The plastic hood of a slope mower is pulled off by hand for service. Under each of its side wings a ball stud snaps into a rubber grommet, and this part holds that grommet above a steel shelf.

Take the shelf's top and its outer edge as datums. The grommet's centre lies 103 mm up and 25 mm inboard, and its axis leans outward by 10 degrees from upright. The grommet needs a 14 mm hole in a 4 mm wall, and its head is 20 mm across. The ball hangs 12 mm below that wall and must stay free.

Someone may lean on the wing with 200 N. The place is damp and dusty. One drawing should serve both sides; 400 a year.

One strip of 4 mm S235, folded once, does the job: an upright leg on the shelf, and a seat that slopes by 10 degrees so that the stud enters the grommet squarely. The fold is therefore 100 degrees. The grommet sets the thickness.

The leg stands inboard of the hole, its middle about 22 mm from the grommet's centre, which leaves the ball free below. Leaning with 200 N bends the leg with 4.3 N m. At 36 mm wide its section modulus is 96 mm³, so it sees 45 MPa.

That width also leaves 11 mm of metal on each side of the hole, and 6 mm remain at the seat's free end. The bracket is symmetrical about its middle, so the same piece turned round serves the other side. It is laser-cut, folded, welded to the shelf and powder coated with it.

The model, in build123d:

```python
"""Hood side bracket. z = 0 lies 442 mm below the shelf's top, and x = 0 lies 21 mm inboard of the shelf's outer edge; x points outward."""

import math
from build123d import *

SHELF_Z = 438
SHELF_T = 4
BUFFER_H = 15
HOOD_WALL = 3
HOOD_SIDE_SPOT = ((296, 436, 569), 90, 80)
HOOD_BRACKET_T = 4
HOOD_BRACKET_W = 36
STUD_HOLE_D = 14
STUD_COLLAR = 3
GROMMET_HEAD = 3
SHELF_TOP = SHELF_Z + SHELF_T


def polar(radius, degrees, about=(0, 0)):
    return about[0] + radius * math.cos(math.radians(degrees)), about[1] + radius * math.sin(math.radians(degrees))


def outline(corners):
    """A face through corners (x, y), or (x, y, radius) where the corner is rounded."""
    points, runs = [Vector(c[0], c[1]) for c in corners], []
    for k, (corner, point) in enumerate(zip(corners, points)):
        if len(corner) < 3 or not corner[2]:
            runs.append([point])
            continue
        back, ahead = (points[k - 1] - point).normalized(), (points[(k + 1) % len(points)] - point).normalized()
        half = math.radians(back.get_angle(ahead)) / 2
        reach = corner[2] / math.tan(half)
        runs.append([point + back * reach, point + (back + ahead).normalized() * (corner[2] / math.sin(half) - corner[2]), point + ahead * reach])
    edges = []
    for run, following in zip(runs, runs[1:] + runs[:1]):
        if len(run) == 3:
            edges.append(Edge.make_three_point_arc(*run))
        if (following[0] - run[-1]).length > 1e-5:
            edges.append(Edge.make_line(run[-1], following[0]))
    face = Face(Wire(edges))
    return face if face.normal_at().Z > 0 else -face


def folded(points, t, radius=None):
    """The section of a sheet that is folded at points; the metal lies to the left of the line."""
    radius, line = radius or t, [Vector(*p) for p in points]
    ways = [(b - a).normalized() for a, b in zip(line, line[1:])]
    near, far = [], []
    for point, before, after in zip(line, ways[:1] + ways, ways + ways[-1:]):
        turn = before.cross(after).Z
        across = point + Vector(0, 0, 1).cross(before + after) * (t / (1 + before.dot(after)))
        radii = (0, 0) if abs(turn) < 1e-9 else (radius + t, radius) if turn > 0 else (radius, radius + t)
        near.append((point.X, point.Y, radii[0]))
        far.append((across.X, across.Y, radii[1]))
    return outline(near + far[::-1])


def holes(d, spots, plane=Plane.XY, depth=30):
    """Round holes through the sheet that lies on plane."""
    add([Solid.make_cylinder(d / 2, depth + 1, Plane(plane.from_local_coords((*spot, -1)), plane.x_dir, plane.z_dir)) for spot in spots], mode=Mode.SUBTRACT)


def at(x=0, y=0, z=0, up=(0, 0, 1), along=None):
    """The place whose z axis is up and whose x axis is along."""
    along = along or ((1, 0, 0) if abs(Vector(up).normalized().X) < 1e-6 else Vector(0, 1, 0).cross(Vector(up)))
    return Location(Plane((x, y, z), along, up))


def hood_seat(spot, more=0):
    """Where the rubber mount under a spot of the hood stands, or a point so much more below it: along its level direction from the spot, and its height."""
    out, up = polar(HOOD_WALL + BUFFER_H + more, spot[2])
    return -out, spot[0][2] - up


def hood_bracket(seat, rise, hole, line):
    """Folded along line in the plane of the mount's axis, x pointing out of the hood."""
    (x, z), (out, up) = seat, polar(1, rise)
    with BuildPart() as bracket:
        extrude(Plane.XZ * folded(line, HOOD_BRACKET_T), HOOD_BRACKET_W / 2, both=True)
        holes(hole, [(0, 0)], Plane(at(x, 0, z, (-out, 0, -up))), 6)
    return bracket.part


seat, rise = hood_seat(HOOD_SIDE_SPOT, STUD_COLLAR + GROMMET_HEAD), HOOD_SIDE_SPOT[2]
knee = polar(24, rise + 90, seat)

result = hood_bracket(seat, rise, STUD_HOLE_D, [polar(13, rise - 90, seat), knee, (knee[0], SHELF_TOP)])
```
